When the owner pushes the dust box home, its clean-air port must seal against the fixed suction duct. Design the seal between them.

Datum: floor under the robot's middle; y left, z up.

- Duct end: outside y -40 to 0, z 46.1 to 61.6; opening y -38 to -2, z 48.1 to 60.
- Box port: y -37 to -3, z 51.5 to 59.5, corner radius 1.5, in a flat face.
- The two faces are parallel, 2.3 mm apart with the box latched. The box arrives square to them and leaves the same way.

Suction is up to 5,000 Pa. The faces may come 0.3 mm nearer or farther apart. The seal stays on the duct, sees fine dust, and is squeezed for months at a time. The box latch must not have to fight it. 60,000 a year.

The box meets the duct face to face, so a flat ring that is simply squeezed will do; nothing slides over it. Soft foam keeps the load on the latch low, and a flat ring can be die-cut from sheet.

The sheet is 3.5 mm thick. In a 2.3 mm gap it is squeezed by 1.2 mm, or 34%. If the gap grows to 2.6 mm, 26% remains; at 2.0 mm it is 43%.

The hole copies the box port, 34 × 8 mm, so no foam hangs into the air's way there. The outline is 41 × 16.9 mm, about half a millimetre or more past the duct's end on every side, so all of the duct's rim bears on foam even if the ring is glued on slightly off. The lower leg is the widest, 5.9 mm, because the duct's floor lies lower than the port.

CAD program (FreeCAD, mm):

```python
"""Spout gasket, built lying flat: x is the robot's y, y is the height above the floor, and z runs through the thickness from the box to the duct."""

import FreeCAD as App
import Part
from FreeCAD import Vector

DUCT_Z = 46.1
SUCTION_Y = (-38, -2)
OUTLET_Z = (51.5, 59.5)


def block(x0, x1, y0, y1, r, height):
    box = Part.makeBox(x1 - x0, y1 - y0, height, Vector(x0, y0, 0))
    corners = [e for e in box.Edges if e.BoundBox.ZLength > height / 2]
    return box.makeFillet(r, corners)


def port_ring(low, height):
    """Round the clean-air port, seen from the front."""
    y0, y1 = SUCTION_Y
    ring = block(y0 - 2.5, y1 + 2.5, low, OUTLET_Z[1] + 3, 1, height)
    return ring.cut(port_plan(height))


def port_plan(height):
    return block(SUCTION_Y[0] + 1, SUCTION_Y[1] - 1, *OUTLET_Z, 1.5, height)


thickness = 3.5

result = port_ring(DUCT_Z - 0.5, thickness)
Part.show(result)
```
